A battery box low on the back of a rolling therapy frame is open at its top and rear, and needs one removable cover that also carries its electrical fittings. From the middle of the box's lower front edge (x to the left, y rearward, z up) the box is 523 mm wide over its closed ends, 114 deep and 120 high, with M4 nuts at x = -245, 0 and 245, both in a top lip at y = 17 and in a rear lip at z = 17; two M16 cable glands stand on top at x = 135 and 165, y = 70, while a 19 mm switch at x = 30 and a 16 mm charging socket at x = -5 face rearward at z = 95. Shoes knock it and disinfectant wets it; 100 a year are wanted.

Two open faces that meet at an edge ask for one sheet with one bend. At 100 a year, laser cutting and a press brake need no tool of their own. I use 5052-H32, 1.5 mm thick, which takes an inside radius of 2 mm, and powder coat it.

The sheet is 527 mm wide, and stands 2 mm over the outside of each of the box's ends. These already close the sides, so the lid needs no side flanges and comes straight off rearward. The back stops 4 mm above the box's underside.

Metal to metal on the box, the lid would let disinfectant creep in to the battery. So a strip of soft closed-cell EPDM foam, 6 mm wide and 2 mm thick, is stuck inside along all its edges. The overhang brings the 1.5 mm edges of the box's ends near the middle of this strip; under a flush lid they would meet only its rim. A plain M5 washer, 10 mm across and 1 mm thick, is glued inside round each screw hole, and stops the lid there with the foam squeezed to 1 mm. Between the screws the sheet bows and squeezes it less, which is why the foam is a soft one. The screw holes lie inboard of the strip, so each of the six screws also has a thin rubber-faced sealing washer under its head. With room for the foam, the top's straight is 113 mm long and the back's 115.

Six holes of 4.5 mm match the M4 nuts, three along each free edge, so both edges are held down. The fittings get plain round holes: 16.2 mm for the glands and the socket, 19.2 mm for the switch. All of them are cut in the flat, in the same run as the outline. That outline's four corners are rounded to 3 mm, as square ones could cut an ankle.

The model, in build123d:

```python
"""Base lid.

The origin lies on the underside of the lid's top, 56.5 mm behind the box's front and 121 mm above the box's underside.
x runs rearward, y to the right and z up.
"""

import math
from typing import NamedTuple
from build123d import *

class Strip(NamedTuple):
    """Sheet or webbing of one width, bent across. It runs along x, with its thickness toward +z."""
    thick: float
    wide: float
    legs: tuple  # straight lengths, with (angle, inner radius) between them; a positive angle bends toward +z
    base: int = 0  # the straight that lies flat, its middle on the origin
    corner: float = 0  # radius of the four corners


def tan(degrees):
    return math.tan(math.radians(degrees))


def both(*values):
    """Each value, and its twin on the other side."""
    return [side * v for v in values for side in (-1, 1)]


CLEAR = {3: 3.4, 4: 4.5, 5: 5.5, 6: 6.6, 8: 9, 10: 11, 16: 16.2}
GLAND = 16
TUBE_W = 40
TUBE_H = 50
RAIL_Z = 100
RAIL_TOP = RAIL_Z + TUBE_H
CROSS_Y = 650
BOX_Y, BOX_Z = CROSS_Y - TUBE_W / 2, RAIL_TOP  # the box's front and underside, in the frame's coordinates
BOX_W, BOX_DEEP, BOX_HIGH = 520, 114, 120
TRAY = Strip(1.5, BOX_W, (22, (90, 2.5), BOX_HIGH - 8, (90, 2.5), BOX_DEEP - 8, (90, 2.5), 25), base=2)
LID_GAP, LID_LAP = 1, 2  # room for the squeezed foam, and the overhang at each side that keeps the foam on the box's ends
LID = Strip(1.5, BOX_W + 2 * (TRAY.thick + LID_LAP), (BOX_DEEP + LID_GAP - 2, (-90, 2), BOX_HIGH + LID_GAP - 6), corner=3)
LID_SCREWS, LID_SCREW_IN = (-245, 0, 245), 17
SWITCH_X, CHARGE_X, PANEL_PART_Z = 30, -5, 245  # on the lid's back
TRUNK_X = {"trunk": 165, "signals": 135}
TRUNK_Y = BOX_Y + 70
X = Vector(1, 0, 0)
Z = Vector(0, 0, 1)
UP = (Align.CENTER, Align.CENTER, Align.MIN)


def drill(places, way, d, depth, lead=0, point=False):
    """Holes that enter the part in hand at places and run along way; point leaves the drill's cone."""
    with Locations(*[Plane(origin=p, z_dir=way) for p in places]):
        Cylinder(d / 2, depth, align=UP, mode=Mode.SUBTRACT)
        if lead:
            Cone(d / 2 + lead, d / 2, lead, align=UP, mode=Mode.SUBTRACT)
        if point:
            with Locations((0, 0, depth)):
                Cone(d / 2, 0, d / 2 / tan(59), align=UP, mode=Mode.SUBTRACT)


def strip_step(strip, leg, share=1):
    """The move along one leg of a strip, or along a share of it."""
    if not isinstance(leg, tuple):
        return Pos(leg * share, 0, 0)
    angle, radius = leg
    centre = strip.thick + radius if angle > 0 else -radius
    return Pos(0, 0, centre) * Rot(0, -angle * share, 0) * Pos(0, 0, -centre)


def strip_frames(strip):
    """Where each leg of a strip starts, and where the last one ends."""
    frames = [Location()]
    for leg in strip.legs:
        frames.append(frames[-1] * strip_step(strip, leg))
    home = (frames[2 * strip.base] * strip_step(strip, strip.legs[2 * strip.base], 0.5)).inverse()
    return [home * frame for frame in frames]


def bent(strip):
    """The solid of a strip."""
    frames = strip_frames(strip)

    def spot(frame, z):
        p = (frame * Pos(0, 0, z)).position
        return p.X, p.Z

    with BuildPart() as piece:
        with BuildSketch(Plane.XZ):
            with BuildLine():
                for z in (0, strip.thick):
                    for leg, start, end in zip(strip.legs, frames, frames[1:]):
                        if isinstance(leg, tuple):
                            ThreePointArc(spot(start, z), spot(start * strip_step(strip, leg, 0.5), z), spot(end, z))
                        else:
                            Line(spot(start, z), spot(end, z))
                for end in (frames[0], frames[-1]):
                    Line(spot(end, 0), spot(end, strip.thick))
            make_face()
        extrude(amount=strip.wide / 2, both=True)
        if strip.corner:
            corners = [(end * Pos(0, y, strip.thick / 2)).position for end in (frames[0], frames[-1]) for y in both(strip.wide / 2)]
            fillet([e for e in piece.edges() if any((e.center() - c).length < 0.01 for c in corners)], strip.corner)
    return piece.part


half = LID.legs[0] / 2
back = BOX_DEEP + LID_GAP - half
low = -BOX_HIGH - LID_GAP  # the box's underside
with BuildPart() as lid:
    add(bent(LID))
    drill([(LID_SCREW_IN - half, y, 0) for y in LID_SCREWS], Z, CLEAR[4], LID.thick)
    drill([(back, y, low + LID_SCREW_IN) for y in LID_SCREWS], X, CLEAR[4], LID.thick)
    drill([(TRUNK_Y - BOX_Y - half, -x, 0) for x in TRUNK_X.values()], Z, CLEAR[GLAND], LID.thick)
    drill([(back, -SWITCH_X, low + PANEL_PART_Z - BOX_Z)], X, 19.2, LID.thick)
    drill([(back, -CHARGE_X, low + PANEL_PART_Z - BOX_Z)], X, CLEAR[16], LID.thick)

result = lid.part
```
